This bar is the driven bone of a wooden finger: it swings 68° about a fixed knuckle key and carries the fingertip at its far end. From the knuckle axis, x forward along the open finger and y toward the palm, the knuckle key is 5 × 3 mm at (0, 0), the fingertip's key 5 × 3 mm at (58, 8), and a 4.2 × 3 mm drive pin at (9, 8), up to 2° askew, pulls toward the wrist with 25 N. A fixed cross key, 5 mm along x and 3 mm high, centred at (12, −1.5), must stop the bar at both ends of its swing; the lane is 3.5 mm wide, and 12,000 bars a year are used dry, with wax.

A lane of 3.5 mm takes one ply of 3 mm birch plywood with 0.5 mm to spare. Laser cutting makes the holes and both stops in one pass.

The 5 × 3 mm keys measure 5.83 mm over their corners, so their holes are 6.1 mm. The drive pin measures 5.16 mm and runs askew, so its eye is looser, at 5.6 mm.

One cross key does both stops. With the finger open, a flat at y = 0 rests on the key's upper face. A spur hangs below the knuckle and comes up against the key's lower face after 68°. With the pin then 11.3 mm off the axis, the spur takes 25 × 11.3 / 12 = 24 N. Its inner corner at the hub is sharp, but the root is 5.4 mm deep there and the load 3.5 mm out: 24 × 3.5 / (3 × 5.4² / 6) = 6 N/mm², against about 30 N/mm² for birch plywood across its face grain. The 8 mm radius rounds the hub's edge, which passes the key with about 0.5 mm to spare.

The bar is about 12 mm deep above the stop, where the pin pulls, and tapers to about 8 mm near the fingertip. Two slits are ornamental.

The model, in CadQuery:

```python
"""Crank bar."""

from math import atan2, cos, degrees, hypot, radians, sin
import cadquery as cq

T = 3
SLIT = 2.2
STEP, STEP_HOLE = 5, 6.1  # width of the knuckle, fingertip and cross keys, and the hole that turns on such a key
SKEW_HOLE = 5.6
EYE, STEP_EYE, HUB = 4.6, 5, 5.4
GUIDE_PIVOT, DRIVE_PIN, CRANK_END = (12, -1.5), (9, 8), (58, 8)
FINGER_SWING = 68  # from stop to stop


def polar(r, angle, centre=(0, 0)):
    return centre[0] + r * cos(radians(angle)), centre[1] + r * sin(radians(angle))


def turned(point, angle):
    return polar(hypot(*point), heading((0, 0), point) + angle)


def heading(a, b):
    return degrees(atan2(b[1] - a[1], b[0] - a[0]))


def apart(a, b):
    return hypot(b[0] - a[0], b[1] - a[1])


def outline(*corners):
    """A plate through corners (x, y) or (x, y, radius)."""
    plate = cq.Workplane("XY").polyline([corner[:2] for corner in corners]).close().extrude(T)
    for corner in corners:
        if len(corner) == 3:
            x, y, r = corner
            plate = plate.edges(cq.selectors.NearestToPointSelector((x, y, T / 2))).fillet(r)
    return plate


def slit(a, b, width=SLIT):
    """A round-ended cut along a line between two points."""
    return (
        cq.Workplane("XY")
        .center((a[0] + b[0]) / 2, (a[1] + b[1]) / 2)
        .slot2D(apart(a, b) + width, width, heading(a, b))
        .extrude(T)
    )


def make_crank_bar():
    """Rests on the fixed cross key at GUIDE_PIVOT when open; its spur meets that key from below when closed."""
    top, under, root = GUIDE_PIVOT[1] + T / 2, GUIDE_PIVOT[1] - T / 2, GUIDE_PIVOT[0] - STEP / 2 - 0.5
    piece = outline(
        (root, top), (15, top), (CRANK_END[0], CRANK_END[1] - EYE), (CRANK_END[0], CRANK_END[1] + 3.8), (DRIVE_PIN[0], DRIVE_PIN[1] + EYE),
        polar(EYE, 145, DRIVE_PIN), (1, 5), (-HUB, 0), (-6.5, -9, 5), (*turned((12.5, under - 4.5), -FINGER_SWING), 1.5), turned((12.5, under), -FINGER_SWING),
        turned((root - 0.5, under), -FINGER_SWING), (*polar(root + 1.6, -44), 8))  # the spur hangs below the knuckle
    for centre, eye, hole in (((0, 0), HUB, STEP_HOLE), (DRIVE_PIN, EYE, SKEW_HOLE), (CRANK_END, STEP_EYE, STEP_HOLE)):
        piece = piece.union(cq.Workplane("XY").center(*centre).circle(eye).extrude(T))
        piece = piece.cut(cq.Workplane("XY").center(*centre).circle(hole / 2).extrude(T))
    piece = piece.cut(slit((16, 7.5), (25, 7.5), width=2.6))
    return piece.cut(slit((33, 7.2), (50, 7.5), width=3))


result = make_crank_bar()
```
